An electric oil pump rides on the carriage of a robot track and needs a support. The pump with a full tank weighs 7 kg. Its back is flat, with two M8 threads 100 mm apart, 235 mm above the carriage plate. The tank's bottom hangs 10 mm above the plate. The centre of mass is about 70 mm in front of the back face and 150 mm above the plate.

The plate can be tapped wherever you need it, but only from above, and the tank covers everything in front of the back face.

Normal driving is gentle, at 1 m/s². If the carriage runs into its end buffers, the peak is about 33 m/s², square to the pump's back. The pump must stay on. One on each track, 100 a year.

The buffer stop sizes it. 7 kg at 33 m/s² is 231 N, which at 150 mm gives 35 N m; the pump's own overhang adds 5. An upright 150 mm wide and 4 mm thick then bends at 100 MPa, well within S235. In 2 mm sheet it would be about 400 MPa.

So it is a plain angle, laser-cut and folded once. The leg stands against the pump's back and is 260 mm high, which leaves 20.5 mm above the screw holes. The foot turns away from the pump. Its two M8 screws, 38 mm from the heel, are then open to a key from above, which they would not be under the tank.

All four holes are 9 mm, in pairs 100 mm apart. The width of 150 mm leaves 20.5 mm outside each. Tumbling rounds the edges before painting.

The part in CadQuery (millimetres):

```python
"""Pump bracket."""

import cadquery as cq

UPRIGHT_W, UPRIGHT_T, UPRIGHT_R, UPRIGHT_H, UPRIGHT_FOOT = 150, 4, 4, 260, 60
UPRIGHT_SCREW_X, UPRIGHT_SCREW_Z, UPRIGHT_SCREW_OUT = (-50, 50), 235, 38
CLEAR = {4: 4.5, 5: 5.5, 6: 6.6, 8: 9, 10: 11, 12: 13.5, 16: 17.5, 20: 22}


def angle_section(foot, height, t, r):
    """An angle with its heel on the origin, its foot along +x and its leg along +z."""
    bend = r + t
    return (
        cq.Workplane("XZ")
        .moveTo(0, height)
        .lineTo(0, bend)
        .tangentArcPoint((bend, 0), relative=False)
        .lineTo(foot, 0)
        .lineTo(foot, t)
        .lineTo(bend, t)
        .tangentArcPoint((t, bend), relative=False)
        .lineTo(t, height)
        .close()
    )


UPRIGHT_HOLES = [(UPRIGHT_SCREW_OUT, y) for y in UPRIGHT_SCREW_X], [(y, UPRIGHT_SCREW_Z) for y in UPRIGHT_SCREW_X]

foot_holes = cq.Workplane("XY").pushPoints(UPRIGHT_HOLES[0]).circle(CLEAR[8] / 2).extrude(UPRIGHT_T)
leg_holes = cq.Workplane("YZ").pushPoints(UPRIGHT_HOLES[1]).circle(CLEAR[8] / 2).extrude(UPRIGHT_T)

bracket = (
    angle_section(UPRIGHT_FOOT, UPRIGHT_H, UPRIGHT_T, UPRIGHT_R)
    .extrude(UPRIGHT_W / 2, both=True)
    .cut(foot_holes)
    .cut(leg_holes)
)

result = bracket
```
